- One of the sheets that make an 80 mm long stator core; 3,000 cores a year.
- Outside: shrunk by 0.1 mm into a 118 mm aluminium bore. The fit loosens when hot, so adhesive needs a place.
- Inside: the rotor is 72.5 mm across and has eight poles.
- Winding: twelve coils, each round its own tooth, 98 turns of 0.58 mm wire over enamel, in seven layers of fourteen. The winding needle needs a 2.5 mm lane between coils. Slot insulation is 0.25 mm thick.
- Flux: about 1.13 mWb a tooth when warm, at 167 Hz in rated running and 200 Hz at top speed.
- Peak torque: 19.3 N m for the whole stack.
- The largest press gives 45 t.

Flux that alternates at 167 Hz calls for thin electrical steel, so I take 0.5 mm M400-50A. At 160 a core, or 480,000 a year, a progressive die is the only sensible tool. It cuts odd and even slots at separate stations. All cuts together are about 1,300 mm: 1,300 x 0.5 x 470 MPa = 31 t, inside the press.

Teeth are 10 mm wide with parallel sides. With 77.6 mm of net iron in the stack they run at 1.13 mWb / (10 x 77.6 mm²) = 1.46 T. The yoke is 8 mm behind the middle of a slot and 7.5 mm at the slot's corners. With eight poles on twelve teeth, the fluxes of neighbouring teeth are 120 degrees apart, so the yoke carries at most 1/√3 of a tooth's flux: 0.65 mWb / (7.5 x 77.6 mm²) = 1.12 T, less than the teeth.

The slots run from radius 39.5 to 51 mm, enough for fourteen wires. Their mouths are 3.5 mm wide, 0.5 mm a side more than the needle's lane. The bore is 74 mm.

The outside is 118.1 mm, with a flat 0.2 mm deep behind each tooth for the adhesive.

The model, in CadQuery:

```python
"""Stator sheet."""

import math
import cadquery as cq

STATOR_SHRINK = 0.1
REAR_SPIGOT_D = 118
STATOR_D = REAR_SPIGOT_D
STATOR_BORE = 74
SHEET_T = 0.5
TEETH, TOOTH_W = 12, 10
HALF_PITCH = 180 / TEETH
SLOT_MOUTH, SLOT_SHOE, SLOT_FLOOR, SLOT_R, SHOE_R = 3.5, 39.5, 51, 1, 0.6
BOND_FLAT = 0.2


def slope(angle):
    return math.tan(math.radians(angle))


def slot_half_width(r):
    """Half the width of a slot between two parallel-sided teeth, r from the axis."""
    return r * slope(HALF_PITCH) - TOOTH_W / 2 / math.cos(math.radians(HALF_PITCH))


def slot_corners():
    half = [(STATOR_BORE / 2 - 1.5, SLOT_MOUTH / 2, 0.3), (SLOT_SHOE, SLOT_MOUTH / 2, 0.3),
            (SLOT_SHOE, slot_half_width(SLOT_SHOE), SHOE_R), (SLOT_FLOOR, slot_half_width(SLOT_FLOOR), SLOT_R)]
    return [(u, -v, r) for u, v, r in half] + half[::-1]


slot = cq.Workplane("XY").polyline([c[:2] for c in slot_corners()]).close().extrude(SHEET_T)
for u, v, radius in slot_corners():
    slot = slot.edges("|Z").edges(cq.selectors.NearestToPointSelector((u, v, SHEET_T / 2))).fillet(radius)

flats_d = STATOR_D + STATOR_SHRINK - 2 * BOND_FLAT
flats = (
    cq.Workplane("XY")
    .polygon(TEETH, flats_d / math.cos(math.radians(HALF_PITCH)))  # a flat behind each tooth
    .extrude(SHEET_T)
)

sheet = (
    cq.Workplane("XY")
    .circle((STATOR_D + STATOR_SHRINK) / 2)
    .circle(STATOR_BORE / 2)
    .extrude(SHEET_T)
    .intersect(flats)
)
for i in range(TEETH):
    sheet = sheet.cut(slot.rotate((0, 0, 0), (0, 0, 1), i * 360 / TEETH))

result = sheet
```
